Upper shell of a folding drone arm. Datum: hinge axis at x = y = 0, z = 0 at the beam's top, x along the arm.

- Hinge: turns 110° in a 6.75 mm socket above z −1.85; a plug of 3.2 x 1.3 mm must pass through it.
- A sprung V-nub, 0.8 deep, meets the root at 5.4 mm radius, at 205° (open) and 95° (folded), and must hold it against stops on the flanks at y −10.3 and 0.3.
- Rotor shaft at (71, −5), in a 4 x 2 mm bush with a 5 mm flange whose running face is at z −3.2. A 15.2 mm gear turns just below.
- Motor can 8 x 16 mm, lying at y −5, z −6.4, x 46 to 62. It needs air.
- A cover closes it from below, with screws at (60.4, 0.9), (60.4, −10.9) and (14, −6.5).
- Lift 0.45 N, rotor torque up to 6.3 mN m, hard landings.
- Fixing points for a clip-on blade guard.
- 200,000 a year.

A thin box, open below, suits both the load and the mould, so this is ABS with 0.95 mm walls. Motor, gear and shaft all go in from the open side.

The beam is 10.6 mm wide, which, with the walls' draft, leaves about 0.28 mm beside the can. It runs straight and cranks at the root to a round hinge end. The journal is moulded on, 6.6 mm outside and 4.6 mm inside, so the plug passes with room to turn.

Ribs across the beam form saddles at both ends of the can and stop it endwise. Six slots above it let heat out. The pod leaves half a millimetre round the gear. The bush presses into six small ribs that crush, so the bore needs no fine tolerance.

Two V-notches, 2.1° past the nub, make it press the arm on its stops; a solid bead backs each, where the wall is nearly cut through. Two posts and a socket at the tip await the guard.

CAD program (build123d, mm):

```python
"""Front arm left."""

import math
from collections import namedtuple
from functools import cache
from build123d import *

WALL = 0.95
DRAFT = 1.0
WALL_DRAFT = 0.7  # tall polished walls
PILOT = 1.1
BOSS_D = 3.4
WELL_D = 5.4
Arm = namedtuple("Arm", "hinge heading fold length offset drop crease skew ramp")
FRONT = Arm(hinge=(21, -22, 42.5), heading=-25, fold=110, length=71, offset=-5, drop=2, crease=17.5, skew=-41, ramp=(16, 23))
BEAM_HALF, ROOT_R, ARM_WALL, COVER = 5.3, 5.4, 0.95, 1
ROOT_FLANKS = (58, 143, 228)  # the ways in which the root's flanks face
ROOT_Z, BEAM_Z, POD_Z, POD_STEP_Z, POD_TOP = -8.5, -12, -14.3, -7.8, 0.9
POD_D, POD_SKIRT_D, POD_SKIRT_SHIFT, POD_ROOM_D, POD_EDGE = 18.4, 19, 0.7, 16.45, 2.6
VENT_FROM, VENT_PITCH, VENT_LONG, VENT_WIDE, VENT_APART = 12, 5.1, 3.9, 1.3, 4
EAR_BACK, EAR_OUT, ROOT_SCREW = 10.6, 5.9, (14, -1.5)
TIP_POST_ANGLE, GUARD_HALF, GUARD_Z = 40, 2.8, -11.6
JOURNAL_D = 6.6
JOURNAL_BORE = 4.6
JOURNAL_H = 2.8
NUB_R = 0.3
NUB_FLANK = 50
NUB_REACH = 0.8
NOTCH_LEAD = 2.1  # degrees by which each notch lies past the nub, which stays on its flank and presses the arm against the stop
MOTOR_D = 8
MOTOR_L = 16
MOTOR_BACK = 9
MOTOR_Z = -6.4
MOTOR_GRIP, SADDLE, SADDLE_Z = 0.08, 1, -8.5  # the cover's screws close the saddles of arm and cover this much on both ends of the can
CRUSH, CRUSH_RIB_D = 0.1, 0.5
BUSH_D = 4
BUSH_FLANGE = 0.5
BUSH_BOSS_D = 6.2
UPPER_BUSH_Z = -3.2


def tan(degrees):
    return math.tan(math.radians(degrees))


def polar(r, degrees):
    return r * math.cos(math.radians(degrees)), r * math.sin(math.radians(degrees))


def point(u, v, h, along):
    """u, v across the axis 'along' (z: x, y; y: x, z; x: y, z), and h on it."""
    return Vector({"z": (u, v, h), "y": (u, h, v), "x": (h, u, v)}[along])


def rect(u0, u1, v0, v1, r=0):
    return [(u0, v0, r), (u1, v0, r), (u1, v1, r), (u0, v1, r)]


def whole(half):
    """A symmetric outline from the corners on its + side."""
    return [*half, *((-c[0], *c[1:]) for c in reversed(half))]


def bends(corners, inset):
    """For each corner (u, v, radius) of an outline that is moved in by inset: where its arc starts and ends, its centre and its angle."""
    spots = [Vector(c[0], c[1]) for c in corners]
    hand = math.copysign(1, sum(a.cross(b).Z for a, b in zip(spots, spots[1:] + spots[:1])))
    out = []
    for k, spot in enumerate(spots):
        into, away = (spot - spots[k - 1]).normalized(), (spots[(k + 1) % len(spots)] - spot).normalized()
        turn = math.atan2(into.cross(away).Z, into.dot(away))
        left = Vector(-into.Y, into.X)
        spot += (left + Vector(-away.Y, away.X)) * (hand * inset / (1 + into.dot(away)))
        r = corners[k][2] if len(corners[k]) > 2 else 0
        r = r and max(r - inset * hand * math.copysign(1, turn), 0.1)
        reach = r * abs(math.tan(turn / 2))
        out.append((spot - into * reach, spot + away * reach, spot - into * reach + left * math.copysign(r, turn), math.degrees(turn) if r else 0))
    return out


def stack(corners, *levels, along="z"):
    """A solid of one outline; each level is a height and how far the outline is moved in there."""
    rings = [[([point(p.X, p.Y, h, along) for p in bend[:3]], bend[3]) for bend in bends(corners, inset)] for h, inset in levels]
    normal = point(1, 0, 0, along).cross(point(0, 1, 0, along))
    arc = lambda p, angle: Edge.make_three_point_arc(p[0], p[2] + (p[0] - p[2]).rotate(Axis((0, 0, 0), normal), angle / 2), p[1])
    faces = []
    for ring in (rings[0], rings[-1]):
        edges = [arc(p, angle) for p, angle in ring if angle]
        edges += [Edge.make_line(ring[k - 1][0][1], p[0]) for k, (p, _) in enumerate(ring) if (ring[k - 1][0][1] - p[0]).length > 1e-5]
        faces.append(Face(Wire(edges)))
    for low, high in zip(rings, rings[1:]):
        for k, ((p, angle), (q, _)) in enumerate(zip(low, high)):
            if (low[k - 1][0][1] - p[0]).length > 1e-5:
                faces.append(Face(Wire.make_polygon([low[k - 1][0][1], p[0], q[0], high[k - 1][0][1]])))
            if angle and (q[2] - p[2]).cross(normal).length < 1e-6:
                faces.append(Face.revolve(Edge.make_line(p[0], q[0]), abs(angle), Axis(p[2], normal * math.copysign(1, angle))))
            elif angle:
                faces.append(Face.make_surface_from_curves(arc(p, angle), arc(q, angle)))
    return Solid(Shell(faces)).fix()


def slab(corners, h0, h1, inset=0, draft=DRAFT, along="z"):
    """An outline drawn out from h0 to h1, narrowing by its draft."""
    return stack(corners, (h0, inset), (h1, inset + abs(h1 - h0) * tan(draft)), along=along)


def peg(u, v, d, h0, h1, draft=DRAFT, along="z"):
    """A round boss or hole, d across at h0 and narrowing toward h1 by its draft."""
    plane = Plane(point(u, v, h0, along), z_dir=point(0, 0, h1 - h0, along))
    if not draft:
        return Solid.make_cylinder(d / 2, abs(h1 - h0), plane)
    return Solid.make_cone(d / 2, d / 2 - abs(h1 - h0) * tan(draft), abs(h1 - h0), plane)


def bore(u, v, d, h0, h1, along="z"):
    return peg(u, v, d, h0, h1, 0, along)


def under(profile, along, lift=0, reach=60):
    """All that lies below a side profile."""
    line = [(p[0], p[1] + lift, *p[2:]) for p in profile]
    return slab([*line, (line[-1][0], -80), (line[0][0], -80)], -reach, reach, draft=0, along=along)


def beam_plan(arm):
    """The beam with its cranked root, which is round about the hinge."""
    inner, outer = arm.offset + BEAM_HALF, arm.offset - BEAM_HALF
    meets = lambda facing, y: ((ROOT_R - y * polar(1, facing)[1]) / polar(1, facing)[0], y)
    root = [(*polar(ROOT_R / polar(1, (b - a) / 2)[0], (a + b) / 2), ROOT_R) for a, b in zip(ROOT_FLANKS, ROOT_FLANKS[1:])]
    return [(arm.length - 4, outer), (arm.length - 4, inner), (*meets(ROOT_FLANKS[0], inner), 6), *root, (*meets(ROOT_FLANKS[-1], outer), 12)]


def arm_underside(arm):
    return [(-30, ROOT_Z), (arm.ramp[0], ROOT_Z), (arm.ramp[1], BEAM_Z), (arm.length - 8.3, BEAM_Z), (arm.length - 4.6, POD_Z), (arm.length + 40, POD_Z)]


def beam_form(arm, inset):
    top = under([(-60, -arm.drop), (0, -arm.drop, 3), (7, 0, 20), (90, 0)], "y", -inset).rotate(Axis.Z, arm.skew).moved(Pos(arm.crease, arm.offset))
    return (slab(beam_plan(arm), POD_Z - 1 - inset, 2, inset - 0.05, WALL_DRAFT) & top).solid()


def pod_form(arm, d, top, edge):
    pod = peg(arm.length, arm.offset, d, POD_Z - 2, top, WALL_DRAFT)
    return pod.fillet(edge, [pod.edges().sort_by(Axis.Z)[-1]])


def ears(arm):
    return [(arm.length - EAR_BACK, arm.offset + side * EAR_OUT) for side in (1, -1)]


def root_screw(arm):
    return ROOT_SCREW[0], arm.offset + ROOT_SCREW[1]


def motor_ends(arm):
    return arm.length - MOTOR_BACK, arm.length - MOTOR_BACK - MOTOR_L


def saddles(arm):
    """From and to, along the arm: one at each end of the can."""
    front, back = motor_ends(arm)
    return [(front - SADDLE - 0.05, front - 0.05), (back - 0.15, back + SADDLE - 0.15)]


def pod_tip(arm):
    return arm.length + POD_SKIRT_SHIFT + POD_SKIRT_D / 2


def motor_room(arm, end_play):
    """The can's seat, with a flared way in from below."""
    r, y = (MOTOR_D - MOTOR_GRIP) / 2, arm.offset
    side = [(r, MOTOR_Z + r, r), (r, MOTOR_Z - 0.6), (r + 0.4, SADDLE_Z + 0.3), (r + 0.4, BEAM_Z)]
    front, back = motor_ends(arm)
    return slab([(y + v, *rest) for v, *rest in whole(side)], back - end_play, front + end_play, draft=0, along="x")


def bush_seat(x, y, mouth, floor):
    """A bore with a lead-in and six ribs that the bush crushes; its flange stops on the mouth"""
    ribs = [bore(x + u, y + v, CRUSH_RIB_D, mouth, floor) for u, v in (polar((BUSH_D - CRUSH + CRUSH_RIB_D) / 2, 30 + 60 * k) for k in range(6))]
    return [bore(x, y, BUSH_D + 0.02, mouth, floor) - ribs, peg(x, y, BUSH_D + 0.4, mouth, mouth + math.copysign(0.3, floor - mouth), 45)]


def wedge(facing, z0, z1, gap=0, draft=0):
    """The detent's nub, or with a gap its notch, seen from the hinge."""
    apex = ROOT_R - NUB_REACH - NUB_R * (1 / polar(1, NUB_FLANK)[0] - 1)
    long = NUB_REACH + 0.7
    half = long / tan(NUB_FLANK)
    return slab([(apex, 0, NUB_R), (apex + long, -half), (apex + long, half)], z0, z1, -gap, draft).rotate(Axis.Z, facing)


def notches(arm):
    """The ways in which the detent's notches face, open and folded."""
    return 180 + abs(arm.heading) + NOTCH_LEAD, 180 + abs(arm.heading) - arm.fold - NOTCH_LEAD


def beads(arm, play=0):
    """They back the notches"""
    return [peg(*polar(ROOT_R - 1.2, a), 2 + play, -arm.drop - 0.6, ROOT_Z, 0.5 * (not play)) for a in notches(arm)]


@cache
def arm_shell(arm):
    x, y = arm.length, arm.offset
    parting = BEAM_Z + COVER
    with BuildPart() as shell:
        add(beam_form(arm, 0))
        sides = [f for f in shell.faces() if abs(f.normal_at().Z) < 0.1]
        fillet([e for f in sides for e in f.edges() if e.bounding_box().min.Z > -3 and e.bounding_box().min.X < x - 5], 1.1)
        add(pod_form(arm, POD_D + 0.1, POD_TOP, POD_EDGE))
        add(peg(x + POD_SKIRT_SHIFT, y, POD_SKIRT_D, POD_Z, POD_STEP_Z, WALL_DRAFT))
        # screw bosses beside the motor, and the two posts and the socket that take a rotor guard
        for u, v in ears(arm):
            slim = peg(u, v - math.copysign(0.3, v - y), 2.7, POD_STEP_Z - 1, -1.4)
            add([peg(u, v, BOSS_D + 0.1, BEAM_Z, POD_STEP_Z + 0.4), slim.fillet(0.7, [slim.edges().sort_by(Axis.Z)[-1]])])
        for side in (1, -1):
            u, v = polar(POD_D / 2 - 0.6, side * TIP_POST_ANGLE)
            post = peg(x + u, y + v, 2.6, POD_STEP_Z - 1, -3.8)
            add(post.fillet(0.5, [post.edges().sort_by(Axis.Z)[-1]]))
        tip = pod_tip(arm)
        add(slab(rect(y - GUARD_HALF, y + GUARD_HALF, GUARD_Z, POD_STEP_Z - 0.1), tip - 1.6, tip + 0.5, along="x"))
        add(slab(rect(y - GUARD_HALF + 0.9, y + GUARD_HALF - 0.9, GUARD_Z + 0.9, POD_STEP_Z - 1), tip + 1, tip - 0.7, along="x"), mode=Mode.SUBTRACT)
        add(peg(0, 0, JOURNAL_D, -arm.drop - 0.5, JOURNAL_H - arm.drop, 0.5))
        chamfer(shell.edges().filter_by(GeomType.CIRCLE).sort_by_distance((0, 0, 9))[0], 0.3)
        add([beam_form(arm, ARM_WALL), pod_form(arm, POD_ROOM_D + 0.1, POD_TOP - WALL, POD_EDGE - WALL)], mode=Mode.SUBTRACT)
        # bush boss, motor saddles and end stops, root boss with its rib, and beads behind the notches
        add(peg(x, y, BUSH_BOSS_D, 0.2, UPPER_BUSH_Z + BUSH_FLANGE))
        rib = lambda u0, u1, depth: slab(rect(u0, u1, y - BEAM_HALF + 0.7, y + BEAM_HALF - 0.7), -0.7, depth, draft=0.5)
        front, back = motor_ends(arm)
        add([rib(*span, SADDLE_Z + 0.3) - motor_room(arm, 1) for span in saddles(arm)])
        add([rib(*span, MOTOR_Z + 2.4) - motor_room(arm, 0.05) for span in ((front - 0.5, front + 1), (back - 1.05, back + 0.5))])
        u, v = root_screw(arm)
        add(peg(u, v, BOSS_D, -arm.drop - 0.5, ROOT_Z + 2.4))
        spine = slab(rect(u, arm.ramp[0] + 4, v - 0.55, v + 0.55), 0, ROOT_Z + COVER + 0.1, draft=0.5) & beam_form(arm, ARM_WALL / 2)
        add(spine - peg(u, v, WELL_D + 0.2, ROOT_Z, ROOT_Z + 2.5))
        add(beads(arm))
        add(under(arm_underside(arm), "y", COVER), mode=Mode.SUBTRACT)
        add(bush_seat(x, y, UPPER_BUSH_Z + BUSH_FLANGE, POD_TOP + 1), mode=Mode.SUBTRACT)
        add([bore(0, 0, JOURNAL_BORE, -4, JOURNAL_H), bore(x - 6.2, y, 1.1, -1.5, 2), bore(*root_screw(arm), PILOT, ROOT_Z, 1 if arm is FRONT else -1.9)], mode=Mode.SUBTRACT)
        add([bore(u, v, PILOT, parting, parting + 4.6) for u, v in ears(arm)], mode=Mode.SUBTRACT)
        add([wedge(a, 1, ROOT_Z, 0.11, 0.5) for a in notches(arm)], mode=Mode.SUBTRACT)
        with BuildSketch(Plane.XY.offset(-1.5)):
            with Locations((x - VENT_FROM - VENT_PITCH, y)), GridLocations(VENT_PITCH, VENT_APART, 3, 2):
                RectangleRounded(VENT_LONG, VENT_WIDE, 0.4)
        extrude(amount=1.6, mode=Mode.SUBTRACT)
    return shell.part


result = arm_shell(FRONT)
```
